This cover closes the back and both sides of a studio lift column, 92 mm wide and 1,250 mm tall, reaching from 31 mm behind its drive shaft to 35 mm ahead; the front stays open for a slide, and 120 are needed a year. Heights are from the column's foot: the shaft lies at 46; a post is screwed on through the back by six M6, 14 mm either side of centre at 136, 406 and 676; on the gearbox side the lowest 92 mm stands 2 mm proud and stays bare, while on the other a 32 mm bearing stays visible and a key must reach screws 32.5 mm above and below the shaft. On the gearbox side M4 screws pass 17 mm ahead at 371, 415, 1,078 and 1,122, and behind the shaft by 25 and 11 mm at 303 and by 25 mm at 122; leads pass 4 mm behind at 1,100 and 14 mm behind at 270.

One long U of 2 mm 5052-H32 does it, cut by laser and folded twice; this alloy takes the inside radius of 2 mm. It is 92.5 mm wide inside, so the side without screws has 0.5 mm of play and the cover slips on from behind.

The gearbox-side flange starts 92.5 mm up, just above the proud foot, so the gearbox seats on solid metal. The other flange runs to the bottom. It has a 40 mm window for the bearing and two 8 mm holes for the key.

The post's screws clamp the back sheet between post and column. Above the post, two M4 screws hold the rest.

All holes come from the laser except two. The M4 holes 25 mm behind the shaft end only 1.75 mm from the bend and would be pulled out of shape, so they are drilled after folding. The long rims are broken on the router.

The part in CadQuery (millimetres):

```python
"""Column cover."""

import math
import cadquery as cq

SIDES = (-1, 1)
CLEAR = {4: 4.5, 6: 6.6}
STROKE = 655
POST_BOLT_Y = 14
POST_BOLT_Z = (200, 470, 740)
COLUMN_BACK, COLUMN_FACE, COLUMN_HALF, COVER_T = -31, 35, 46, 2
COLUMN_Z = 64
PROFILE_Z = 156
CAP_Z = 1314
COVER_SCREW_Z = (960, 1200)
SHAFT_Z = 110
COVER_PLAY = 0.5
BEARING_WINDOW = 40
SENSOR_X = 17
SENSOR_HOLES = 44
SENSOR_RANGE, SENSOR_TRIP = 40, 3  # it makes at this distance between its middle and the magnet's, so far past each end of the stroke
MAGNET_X = 50
MAGNET_Z = 1138
GEAR_CIRCLE = 65
KEY_HOLE_D = 8
BOX_BOLTS = [(-25, 367), (-11, 367), (-25, 186)]
SENSOR_PORT = (-14, 334)
LEAD_PORT_D = 8
COVER_BACK, COVER_HALF = COLUMN_BACK - COVER_T, COLUMN_HALF + COVER_T
FOOT_BOLTS = [(0, s * GEAR_CIRCLE / 2) for s in SIDES]  # the column is as wide as the bolt circle, and takes the upright pair
SENSOR_AHEAD = round(SENSOR_TRIP + math.sqrt(SENSOR_RANGE ** 2 - (MAGNET_X - SENSOR_X) ** 2))
SENSOR_Z = (MAGNET_Z - STROKE - SENSOR_AHEAD, MAGNET_Z + SENSOR_AHEAD)
SENSOR_LEAD = (-4, SENSOR_Z[1])


def block(xs, ys, zs):
    return cq.Workplane(origin=(xs[0], ys[0], zs[0])).box(
        xs[1] - xs[0], ys[1] - ys[0], zs[1] - zs[0], centered=False
    )


COVER_L = CAP_Z - COLUMN_Z
COVER_START = PROFILE_Z - COLUMN_Z + COVER_PLAY  # behind the gearbox it starts above the foot block

# channel, bent with an inner radius of one sheet thickness
outside = block(
    (COVER_BACK, COLUMN_FACE), (-COVER_HALF, COVER_HALF + COVER_PLAY), (0, COVER_L)
).edges("|Z and <X").fillet(2 * COVER_T)
inside = block(
    (COLUMN_BACK, COLUMN_FACE), (-COLUMN_HALF, COLUMN_HALF + COVER_PLAY), (0, COVER_L)
).edges("|Z and <X").fillet(COVER_T)
cover = outside.cut(inside).cut(
    block((COVER_BACK, COLUMN_FACE), (-COVER_HALF, COVER_T - COLUMN_HALF), (0, COVER_START))
)

# bearing window, and holes for a key to the gearbox's screws
z = SHAFT_Z - COLUMN_Z
cover = cover.cut(
    cq.Workplane("XZ", origin=(0, COVER_HALF + COVER_PLAY, 0))
    .pushPoints([(0, z)])
    .circle(BEARING_WINDOW / 2)
    .pushPoints([(x, z + dz) for x, dz in FOOT_BOLTS])
    .circle(KEY_HOLE_D / 2)
    .extrude(COVER_T)
)

# post bolts and cover screws in the back
cover = cover.cut(
    cq.Workplane("YZ", origin=(COVER_BACK, 0, 0))
    .pushPoints([(s * POST_BOLT_Y, h - COLUMN_Z) for s in SIDES for h in POST_BOLT_Z])
    .circle(CLEAR[6] / 2)
    .pushPoints([(0, h - COLUMN_Z) for h in COVER_SCREW_Z])
    .circle(CLEAR[4] / 2)
    .extrude(COVER_T)
)

# sensors, box and their leads
fixings = [(SENSOR_X, h + s * SENSOR_HOLES / 2) for h in SENSOR_Z for s in SIDES] + BOX_BOLTS
cover = cover.cut(
    cq.Workplane("XZ", origin=(0, -COVER_HALF, 0))
    .pushPoints([(x, h - COLUMN_Z) for x, h in fixings])
    .circle(CLEAR[4] / 2)
    .pushPoints([(x, h - COLUMN_Z) for x, h in (SENSOR_LEAD, SENSOR_PORT)])
    .circle(LEAD_PORT_D / 2)
    .extrude(-COVER_T)
)

result = cover
```
